This carrier holds the autopilot board, two radios and a motor controller in the sealed stern bay of a survey boat, and leads their heat to a cooling post, 30 mm across, that presses up from below with at most 75 N at (-36, 24) mm. From the carrier's centre, x to starboard and y forward, M4 screws hold it down on 12 mm bars at x 8 and 104, y ±55; the units need M3 fixings at x 5, 55 and 105 with y -43 and 17 (board, 8.5 mm clear of the carrier), at (-37, ±53), at (22.5, 41) and (89.5, 41), and at (-93, -55) and (-93, 27). Loaded, it must lift out through an opening of 236 × 142 mm with 12 mm corners; the yearly need is 200.

Heat and the opening set this part. Aluminium sheet spreads the heat of radios and motor controller to the one post, and 228 × 130 mm leaves 4 and 6 mm a side in the opening.

All four hold-down screws lie on one half, so the other half overhangs and the post pushes it up. From the post to the nearer screws is 44 mm: 75 N × 44 mm = 3.3 N m. I fold both long edges up into lips, 10 mm high overall. They make the 1.5 mm sheet about twenty times as stiff as a flat one, and stress is near 40 MPa.

5052-H32 folds over a 2 mm radius without cracking and is soft enough for clinched hardware. Twelve 4.2 mm holes take clinched standoffs and nuts, so nobody has to hold a nut under the tray. Four 4.5 mm holes pass the M4 screws. The sheet is laser-cut, folded twice and anodised against damp.

CAD program (CadQuery, mm):

```python
"""Electronics tray, drawn where it lies in the boat: x to starboard from the centre line, y forward from the transom.

The carrier's centre, from which the brief measures, is at (-116, 134); its underside is at z = 0.
"""

import cadquery as cq

SIDES = (-1, 1)  # port, starboard
SHEET_T = 1.5
BEND_R = 2
TRAY = (228, 130)
TRAY_X = 116
TRAY_Y = 134
TRAY_LIP = 10
TRAY_RAIL_XS = (-108, -12, 12, 108)
TRAY_PITCH = 110
POWER_BOARD, POWER_BOARD_AT = (150, 96), (81, 134)
CONTROL_BOARD, CONTROL_BOARD_AT = (110, 70), (-61, 121)
BOARD_HOLE_IN = 5
ESC, ESCS_AT = (36, 72, 18), [cq.Location((side * 209, 120, 0)) for side in SIDES]
MODEM, MODEM_AT = (30, 57, 13), cq.Location((-60, 175, 0), (0, 0, 1), -90)
DATA_RADIO, DATA_RADIO_AT = (64, 96, 24), cq.Location((-153, 134, 0))
LUG = 5


def board_holes(size, at=(0, 0)):
    return [(at[0] + i * (size[0] / 2 - BOARD_HOLE_IN), at[1] + j * (size[1] / 2 - BOARD_HOLE_IN)) for i in (-1, 0, 1) for j in SIDES]


def lug_holes(size, place):
    return [(place * cq.Location((0, j * (size[1] / 2 + LUG), 0))).toTuple()[0][:2] for j in SIDES]


TRAY_SCREWS = [(x, TRAY_Y + j * TRAY_PITCH / 2) for x in TRAY_RAIL_XS for j in SIDES]
STANDOFFS_AT = board_holes(CONTROL_BOARD, CONTROL_BOARD_AT) + board_holes(POWER_BOARD, POWER_BOARD_AT)
UNIT_SCREWS = [hole for size, at in [(MODEM, MODEM_AT), (DATA_RADIO, DATA_RADIO_AT), (ESC, ESCS_AT[0]), (ESC, ESCS_AT[1])] for hole in lug_holes(size, at)]


def channel(length, width, height, thickness):
    """A sheet along x with both edges folded up."""
    outside = (
        cq.Workplane("XY")
        .box(length, width, height, centered=(True, True, False))
        .edges("|X and <Z")
        .fillet(BEND_R + thickness)
    )
    inside = (
        cq.Workplane("XY", origin=(0, 0, thickness))
        .box(length, width - 2 * thickness, height - thickness, centered=(True, True, False))
        .edges("|X and <Z")
        .fillet(BEND_R)
    )
    return outside.cut(inside)


side = -1

tray = channel(*TRAY, TRAY_LIP, SHEET_T).translate((side * TRAY_X, TRAY_Y, 0))
for diameter, places in ((4.5, TRAY_SCREWS), (4.2, STANDOFFS_AT + UNIT_SCREWS)):
    tray = (
        tray.copyWorkplane(cq.Workplane("XY", origin=(0, 0, TRAY_LIP)))
        .pushPoints([at for at in places if side * at[0] > 0])
        .hole(diameter)
    )

result = tray
```
